A saw's rip fence is clamped by a lever. Under the lever sits a cam that turns on an 8 mm bolt and presses a flat-backed steel shoe; please design the cam.

From the bolt's axis, the shoe's back stands 21 mm to the rear when locked. The cam must press it with about 4 kN, stay locked by itself, and let it back by at least 1 mm once the lever has been raised by 60°.

The lever is screwed in by an M8 stud, 9 mm long, with a 14 mm shoulder. Locked, it points forward and 29° down, against a stop; it opens upwards. Two cheeks, 20.4 mm apart, hold the bolt. A 0.5 mm wave washer shares that gap, so the lever stays where it is left.

It is used many times a day, dry and dusty. 500 a year.

A plain round disc set off its bolt is the simplest cam and wears evenly. Here it is 36 mm in diameter and 3 mm off centre, so it reaches 18 + 3 = 21 mm.

Locked, the disc's centre stands 5° past the line to the shoe. The shoe's push then holds the lever against its stop. Raised by 60°, the cam reaches 19.7 mm, and the shoe is free by 1.3 mm.

The disc is 19.7 mm wide, which leaves 0.7 mm between the cheeks for the wave washer. Spread over that width, 4 kN press on the line of contact with about 640 MPa. So I use C45, milled from a block, then hardened and blackened. A softer shoe will take the wear.

A flat, 13.5 mm from the bolt's axis, seats the lever's shoulder. The M8 thread behind it runs into the bolt's 8.1 mm hole, and the stud stops just short of the bolt.

The model, in FreeCAD:

```python
"""Lock cam, drawn locked: x runs along the bolt from midway between the cheeks, y to the rear, z up.
The bolt's axis is at LOCK_PIN (y, z), 416 mm in front of the origin and 35 mm below it."""

from math import cos, radians, sin

import FreeCAD as App
import Part
from FreeCAD import Vector

CHEEK_GAP = 20.4
LOCK_PIN = (-416, -35)
LOCK_R = 18
LOCK_THROW = 3
LOCK_ANGLE, LOCK_SEAT = 209, 13.5  # the handle's slope when locked, and its shoulder from the pin
RIGHT = Vector(1, 0, 0)


def polar(r, angle, centre=(0, 0)):
    return centre[0] + r * cos(radians(angle)), centre[1] + r * sin(radians(angle))


LOCK_CAM = polar(LOCK_THROW, 5, LOCK_PIN)  # 5 degrees past centre
AT_LOCK_HANDLE = App.Placement(
    Vector(0, *polar(LOCK_SEAT, LOCK_ANGLE, LOCK_PIN)), App.Rotation(RIGHT, LOCK_ANGLE - 90)
)

x = (-CHEEK_GAP / 2, CHEEK_GAP / 2 - 0.7)  # a wave washer holds the handle where it is left
cam = Part.makeCylinder(LOCK_R, x[1] - x[0], Vector(x[0], *LOCK_CAM), RIGHT)
pin_hole = Part.makeCylinder(8.1 / 2, x[1] - x[0] + 2, Vector(x[0] - 1, *LOCK_PIN), RIGHT)
handle_hole = Part.makeCylinder(4, 2 * LOCK_SEAT, Vector(0, 0, -LOCK_SEAT))
handle_flat = Part.makeBox(40, 40, 10, Vector(-20, -20, 0))

cam = cam.cut(pin_hole)
for tool in (handle_hole, handle_flat):
    cam = cam.cut(tool.transformed(AT_LOCK_HANDLE.toMatrix()))

result = cam.removeSplitter()
Part.show(result)
```
